A small button unit rides on the index finger, and the thumb presses this part, often for seconds at a time. It comes through a 13.4 x 7.4 mm opening with 2.2 mm corners in a wall 1.2 mm thick. Behind it, with its plunger 4.1 mm from the wall's inner face, sits a tactile switch that needs 1.6 N and moves 0.3 mm. The switch must never be held down by the housing, whatever the tolerances. The unit closes round the part from both sides of the opening, and the space behind the wall is 13.6 mm wide and 26.6 mm long. The seam runs along the middle of the opening, and from there the wall leans in by 1° to both sides. Two screw bosses, up to 5.4 mm across, cross the space with their axes 4.3 mm behind the wall and 8 mm either way from the opening's middle. Sweat and dust are to be expected. A year's production needs 100,000.

The switch's own spring returns the button, so the cap needs only to reach it and stay in. It is moulded in ABS, parted at the flange.

The face is 13 x 7 mm, with 0.2 mm free all round, and stands 1.4 mm proud of the wall. The thumb can therefore find it without looking, and the 0.3 mm travel never sinks it flush. Its upper edges are rounded by 0.8 mm.

A flange of 14 x 9 mm keeps the cap from falling out. At rest it lies 0.4 mm behind the wall at the seam, while a central stem stands on the plunger. Along the flange's long sides the wall leans in and leaves 0.3 mm. Tolerances use up that gap before the wall can press the switch. With its front 0.1 mm further out, the flange would be 1 mm thick but have only 0.2 mm there, so it is 0.9 mm thick. The stem is 2.2 mm across at its tip. The rest is hollow under a 1.2 mm roof, which limits sink marks on the face. A round stem would be 2.4 mm thick where it meets the roof, twice the roof's thickness, and would leave a sink mark in the middle of the face. Two crossed ribs, 0.7 mm thick at the roof and 0.5 mm at the tip, form the stem instead and avoid it.

CAD program (CadQuery, mm):

```python
"""Thumb cap. Its stem stands on the switch; its flange, below z = 0, only keeps it in.

z points out toward the thumb, and z = 0 lies 0.3 mm behind the wall's inner face.
"""

import math

import cadquery as cq

DRAFT = 1  # degrees
SLACK = 0.3  # between flange and wall, so that tolerances never hold the switch pressed
KEY_FLANGE = 1
FLANGE_BACK = 0.1  # what the drafted wall leans in over the flange's long sides
THUMB_W = 11
THUMB_WALL = 1.2
CAP_L, CAP_W, CAP_OUT = 13, 7, 1.4
THUMB_TACT = (6, 6, 3.5)
THUMB_PLUNGER = (3.5, 0.8)


def block(width, length, root, tip, radius, taper=DRAFT):
    """A drafted block about z, width x length at its root."""
    outline = cq.Sketch().rect(width, length).vertices().fillet(radius)
    return (
        cq.Workplane("XY", origin=(0, 0, root))
        .placeSketch(outline)
        .extrude(tip - root, taper=taper)
    )


def rib(width, length, root, tip):
    """A drafted rib hanging down from its root, where it is width x length."""
    lean = 2 * (root - tip) * math.tan(math.radians(DRAFT))
    return (
        cq.Workplane("XY", origin=(0, 0, tip))
        .rect(width - lean, length - lean)
        .workplane(offset=root - tip)
        .rect(width, length)
        .loft(ruled=True)
    )


top = SLACK + THUMB_WALL + CAP_OUT
stem = 2 * THUMB_WALL + 0.2 + THUMB_TACT[2] + THUMB_PLUNGER[1] - THUMB_W + SLACK
cap = (
    block(CAP_W, CAP_L, -FLANGE_BACK, top, 2)
    .faces(">Z")
    .edges()
    .fillet(0.8)
    .union(block(CAP_W + 2 * KEY_FLANGE, CAP_L + KEY_FLANGE, -1, -FLANGE_BACK, 2, 0))
    .cut(block(CAP_W - 2.2, CAP_L - 2.2, -1, top - 1.2, 1))
    # The stem: two crossed ribs, thin enough at the roof to leave no sink mark
    .union(rib(2.4, 0.7, top - 1, stem))
    .union(rib(0.7, 2.4, top - 1, stem))
)

result = cap
```
